A spare opening, 30 mm wide and 56 mm high, leads from the cable passage at the back of an incubator into a compartment with 115 V electronics, and must be shut so that no finger gets in. From the opening's centre, the wall round it has four M3 threads at ±22 mm across and ±22 mm up and down, the passage ends 40 mm to either side, its end wall is 52 mm above and a terminal block begins 57 mm below. The part sees dry indoor air and no more than a hand's push, and each of the 2,000 cabinets a year takes one.

The opening needs a lid that laps its edge and comes off with a screwdriver. A flat plate of 1 mm galvanised sheet does that. It is laser cut and needs neither bend nor paint in dry air.

At 60 × 84 mm it laps the opening by 15 mm at the sides and 14 mm at top and bottom. The screws stand beside the opening, 7 mm from its edge, and 8 mm of plate remains outside their centres. The plate still ends 10 mm short of the passage's ends and of its end wall.

Holes of 3.4 mm give the M3 screws 0.2 mm of play all round, enough for two punched or cut patterns to meet. The corners are rounded to 3 mm.

The part in FreeCAD (millimetres):

```python
"""Blanking plate."""

import FreeCAD as App
import Part
from FreeCAD import Vector

SHEET = 1
BLANK_SCREWS = [(u, v) for u in (-22, 22) for v in (-22, 22)]

w = 60
h = 84
t = SHEET
r = 3
places = BLANK_SCREWS
d = 3.4

plate = Part.makeBox(w, h, t, Vector(-w / 2, -h / 2, 0))
corners = [
    e for e in plate.Edges
    if abs(e.Vertexes[0].Z - e.Vertexes[-1].Z) > t / 2
]
plate = plate.makeFillet(r, corners)

holes = [Part.makeCylinder(d / 2, t, Vector(u, v, 0)) for u, v in places]
result = plate.cut(holes)
if len(result.Solids) == 1:
    result = result.Solids[0]

Part.show(result)
```
